Users slide a wafer holder into a turning ring by its tongue, from the front, largely by feel. Vapour rises through the ring onto the wafer.

Datum: the face that the holder rests on.
- Holder: disc 110 mm across, 4 mm thick, opening 96 mm. Its tongue, 20 mm wide, points to the front and reaches 92 mm from the axis. The ring must turn it without slip.
- Four rods with M4 studs, 7 mm long, come from above at 64 mm radius, at 20, 160, 200 and 340° counted from the right (the front is at 270°). Their shoulders end 3 mm above the datum.
- A fixed heater hangs 12 mm above the datum; a shutter passes 10 mm below.
- Vapour arrives up to 40° off vertical and must reach the edge of the holder's opening.
- Up to 20 rpm, 300 °C, high vacuum, often blasted clean. 20 a year.

Bare 304 stands the heat, the vacuum and repeated blasting. The part is round, so I turn it from hollow bar and mill only the notch.

It is 140 mm across and 8 mm thick. The holder drops 3 mm into a seat of 110.6 mm, 0.3 mm clear all round, and a 1.5 mm chamfer guides it when it's placed by feel. A notch 22 mm wide at the front takes the 20 mm tongue, so the holder must turn with the ring.

The ledge under the holder is open to 104 mm. With a square edge 5 mm deep it would shade vapour that arrives more than atan(4/5) = 39° off vertical at the holder's opening, just short of the 40° asked. The underside is therefore bevelled out to 110 mm, which opens the view to 54°.

The four M4 threads go right through, so no air is trapped, and at 8 mm they hide the 7 mm studs.

The part in build123d (millimetres):

```python
"""Stage ring. The holder drops into its seat down a lead-in, with its tongue in the notch.
z = 0 is the ring's underside, 5 mm below the face that the holder rests on; the front is toward -y."""

from math import cos, radians, sin
from build123d import *

RING_T = 8
CAGE_D = 140
HANGER_R = 64
HANGER_ANGLES = (20, 160, 200, 340)
HOLDER_D = 110
HOLDER_SUNK = 3
TONGUE_W = 20
CUT = Mode.SUBTRACT


def polar(r, angle):
    return r * cos(radians(angle)), r * sin(radians(angle))


def block(x, y, z, mode=Mode.ADD):
    with Locations((sum(x) / 2, sum(y) / 2, sum(z) / 2)):
        Box(abs(x[1] - x[0]), abs(y[1] - y[0]), abs(z[1] - z[0]), mode=mode)


def boss(d, z, at=((0, 0),), on=Plane.XY, mode=Mode.ADD):
    with BuildSketch(on.offset(z[0])) as outline, Locations(*at):
        Circle(d / 2)
    extrude(outline.sketch, z[1] - z[0], dir=on.z_dir, mode=mode)


def drill(d, z, at=((0, 0),), on=Plane.XY):
    boss(d, z, at, on, CUT)


def turned(profile, on=Plane.XY, mode=Mode.ADD, arc=360):
    """A profile of (diameter, z) revolved about the plane's z; a third figure chamfers that corner."""
    points, outline = [Vector(d / 2, z) for d, z, *_ in profile], []
    for before, corner, after, (_, _, *bevel) in zip(points[-1:] + points, points, points[1:] + points, profile):
        outline += [corner + (other - corner).normalized() * bevel[0] for other in (before, after)] if bevel else [corner]
    with BuildSketch(Plane(on.origin, x_dir=on.x_dir, z_dir=-on.y_dir)) as half:
        Polygon(*outline, align=None)
    revolve(half.sketch, Axis(on.origin, on.z_dir), arc, mode=mode)


HANGERS = [polar(HANGER_R, a) for a in HANGER_ANGLES]

seat = RING_T - HOLDER_SUNK
with BuildPart() as ring:
    turned([(HOLDER_D, 0), (CAGE_D, 0), (CAGE_D, RING_T), (HOLDER_D + 0.6, RING_T, 1.5), (HOLDER_D + 0.6, seat), (HOLDER_D - 6, seat), (HOLDER_D - 6, 3)])
    block((-TONGUE_W / 2 - 1, TONGUE_W / 2 + 1), (-CAGE_D, 0), (seat, RING_T), CUT)
    drill(4, (0, RING_T), HANGERS)

result = ring.part
```
